- Steadies an upright gas cylinder on a lifting platform; one at each of two heights, 2,000 a year.
- Three vertical posts of 25.4 mm diameter stand on a 141 mm radius about the cradle's centre (datum): left, rear and right. All three must hold the band.
- Cylinders of 200 to 300 mm diameter come in from the front. Those too large to sit inside must still find two firm, even points to rest on.
- Sideways or rearward push from the cylinder in a hard stop: 400 N, possibly all on one band.
- Steel cylinders knock and scrape it daily, in damp stores.

The posts leave a clear radius of 128.3 mm, and the band should use all of it. I roll a 25.4 × 4.76 mm flat bar of S235 to a half circle that touches each post. The inside is 247 mm across, so cylinders up to that size seat in the curve.

The ends run on straight for 10 mm past the side posts' centres. A larger cylinder rests on these two ends and not on the posts: at 300 mm diameter it clears them by about 7 mm. The straight ends also give the bending machine something to hold.

Between two posts the chord is 181 mm. Treated as a straight bar with fixed ends, it sees 400 × 181 / 8 / 96 mm³ = 94 MPa. The inside radius is 26 times the thickness, so the bar rolls easily. It is welded to the posts and powder coated with them.

CAD program (FreeCAD, mm):

```python
"""Band."""

import FreeCAD as App
import Part
from FreeCAD import Vector

TUBE_D = 25.4
POST_X = 141
BAND_W, BAND_T, BAND_END, BAND_R = 25.4, 4.76, 10, POST_X - TUBE_D / 2
BAND_RI = BAND_R - BAND_T

z = -BAND_W / 2
outer_left = Vector(-BAND_R, 0, z)
outer_right = Vector(BAND_R, 0, z)
inner_left = Vector(-BAND_RI, 0, z)
inner_right = Vector(BAND_RI, 0, z)
outer_left_end = Vector(-BAND_R, BAND_END, z)
outer_right_end = Vector(BAND_R, BAND_END, z)
inner_left_end = Vector(-BAND_RI, BAND_END, z)
inner_right_end = Vector(BAND_RI, BAND_END, z)

outline = [
    Part.LineSegment(outer_left_end, outer_left),
    Part.Arc(outer_left, Vector(0, -BAND_R, z), outer_right),
    Part.LineSegment(outer_right, outer_right_end),
    Part.LineSegment(outer_right_end, inner_right_end),
    Part.LineSegment(inner_right_end, inner_right),
    Part.Arc(inner_right, Vector(0, -BAND_RI, z), inner_left),
    Part.LineSegment(inner_left, inner_left_end),
    Part.LineSegment(inner_left_end, outer_left_end),
]
profile = Part.Face(Part.Wire([curve.toShape() for curve in outline]))

result = profile.extrude(Vector(0, 0, BAND_W))
Part.show(result)
```
